A hose carrier runs beside a boom and is bolted to its nose plate at two points. This part holds the two apart at each bolt.

- The gap between the nose plate and the carrier's web is 73 mm, face to face.
- An M10 bolt passes through the web and the part, and screws into the nose plate. The two bolts stand 100 mm apart along the boom. Tightening pulls each with about 30 kN.
- The carrier's web is 3 mm steel, 100 mm high, with the bolts at mid-height.
- Carrier and hoses weigh on the pair with up to 1 kN, across the bolts and 25 mm outside the web's inner face.
- Rain and paint mist reach it.
- Two go on each machine, so 60 a year.

The weight acts 73 + 25 = 98 mm from the nose plate, so the pair sees 98 N m of bending. A slim bush would let the joint gape and load the bolts. At 40 mm across, with 30 kN of clamping, one spacer stays closed up to about 160 N m.

The length is 73 mm, square at both ends. The bore is 11 mm, clearance for M10. That leaves 1,162 mm² of steel, which the bolt presses with 26 MPa. The broad end also spreads the clamping force over the carrier's thin web.

I saw it from S355 round bar, then face both ends and drill it through in the lathe; at 60 a year that needs no tooling. It is zinc plated, because paint on the end faces would creep under the bolt and loosen it. The nose plate and the carrier are painted, so they must be masked where the spacer and the bolt head bear.

CAD program (OpenSCAD, mm):

```openscad
// Carrier spacer.

$fn = 96;

CHEEK = 15;
CLEAR_10 = 11;
FLY_Y = 276 / 2;
TRACK_Y = 214;
TRACK_W = 74;
CARRIER_W = 50;
TRACK_MID = TRACK_Y + TRACK_W / 2;
CARRIER_Y = TRACK_MID - CARRIER_W / 2;

length = CARRIER_Y - FLY_Y - CHEEK;
eps = 0.1;

module spacer() {
    difference() {
        cylinder(r = 20, h = length);
        translate([0, 0, -eps])
            cylinder(d = CLEAR_10, h = length + 2 * eps);
    }
}

spacer();
```
